- Stiffens a welded corner of a tube cage that protects an engine from branches.
- Datum: the point where the two tubes' near sides would meet, in the plane of their axes.
- Both tubes: 31.75 mm in diameter with a 2 mm wall, 102° apart. The cross bar is notched onto the other tube and welded all round.
- The cross bar's middle is 172 mm from the other tube's axis.
- Load: a branch catches one side of the cage with 500 N along the machine. Half of it, 250 N, crosses to the other side through the bar and bends the corner in the plane of both tubes, in either direction.
- Nothing else stands inside the corner.
- Outdoors, painted with the cage.
- 600 a year.

The notched joint has its weld just where bending is greatest. A plate across the corner moves the peak away from it. With 90 mm legs the bar's free part begins about 103 mm from the other tube's axis, where only 17 of the 43 N m remain.

The plate is 3.04 mm S235, laser cut. That is a little thicker than the tubes' walls, so it is easy to weld to them. It lies in the plane of both axes and loads the tubes without twisting them.

The inner corner is cut off 10 mm along each leg, to clear the weld round the notched joint. That leaves an 80 mm seam on each tube. The outer tips end in 6 mm blunt edges, because a sharp point would burn away in welding.

The model, in CadQuery:

```python
"""Front gusset. The origin is where the two tubes' axes cross, with x along the tube that the cross bar is notched onto; the brief's datum lies at x 12.9, y 15.9."""

import math
import cadquery as cq

T3 = 3.04
CAGE_D = 31.75
TOP_RAIL = cq.Vector(918, 256, 894) - cq.Vector(470, 160, 824)


def gusset_corner(angle):
    """In a corner's plane: where the two tubes' sides meet, and the way of the second."""
    return cq.Vector(CAGE_D / 2 / math.tan(angle / 2), CAGE_D / 2), cq.Vector(math.cos(angle), math.sin(angle))


corner, bar = gusset_corner(TOP_RAIL.getAngle(cq.Vector(0, -1, 0)))
rail = cq.Vector(1, 0)
points = [corner + p for p in (rail * 10, rail * 90, rail * 90 + bar * 6, bar * 90 + rail * 6, bar * 90, bar * 10)]

result = cq.Workplane("XY").polyline([(p.x, p.y) for p in points]).close().extrude(T3 / 2, both=True)
```
